An idle wheel on a mine robot measures the distance travelled, and its encoder has to hang under the wheel's bearing housing. The housing ends in a flat 90 mm face with a central recess 60 mm wide and 3 mm deep; four M6 screws come down through it on a 75 mm circle, at 45° to the rail, and reach 6 mm beyond the face. The encoder, 370 g with its rotor, has a 58 mm body, a 24 mm rotor on a 12 mm shaft, and three M3 threads 7 mm deep on a 48 mm circle, starting at 0°. Nothing may stand up into the recess. One per robot, 120 a year, in dust and damp.

The load is only the encoder's weight, so a flat disc is enough: S235, laser-cut, then drilled, tapped and blackened. Its diameter of 90 mm matches the housing's face.

The thickness comes from the threads. The M6 screws reach 6 mm past the face, so a 6 mm plate with four tapped holes uses all of that, and no nuts are needed below, where the encoder's body is close. The three M3 screws go in from the housing's side before the plate is fitted. They are countersunk, so their heads lie flush and leave the recess free. An M3 × 12 then has 6 mm in the encoder's 7 mm thread.

The middle is open to 34 mm, which clears the 24 mm rotor by 5 mm all round and still leaves 3.6 mm beside the countersinks.

CAD program (CadQuery, mm):

```python
"""Encoder plate. Its upper face, z = 6, lies against the housing; the encoder hangs from z = 0."""

import cadquery as cq

HOUSING_D = 90
REDUCER_PCD = 75
ENCODER_PCD = 48
ENCODER_PLATE_T = 6
CLEAR = {3: 3.4, 4: 4.5, 5: 5.5, 6: 6.6, 8: 9, 10: 11, 12: 13.5}


def countersink(spots, m):
    """Holes for ISO 10642 screws."""
    return spots.cskHole(CLEAR[m], 2 * 1.12 * m, 90)


plate = (
    cq.Workplane("XY")
    .circle(HOUSING_D / 2)
    .extrude(ENCODER_PLATE_T)
    .faces(">Z")
    .workplane(origin=(0, 0, ENCODER_PLATE_T))
    .tag("upper")
    .hole(34)
    .workplaneFromTagged("upper")
    .polarArray(REDUCER_PCD / 2, 45, 360, 4)
    .hole(6)
)
plate = countersink(plate.workplaneFromTagged("upper").polarArray(ENCODER_PCD / 2, 0, 360, 3), 3)

result = plate
```
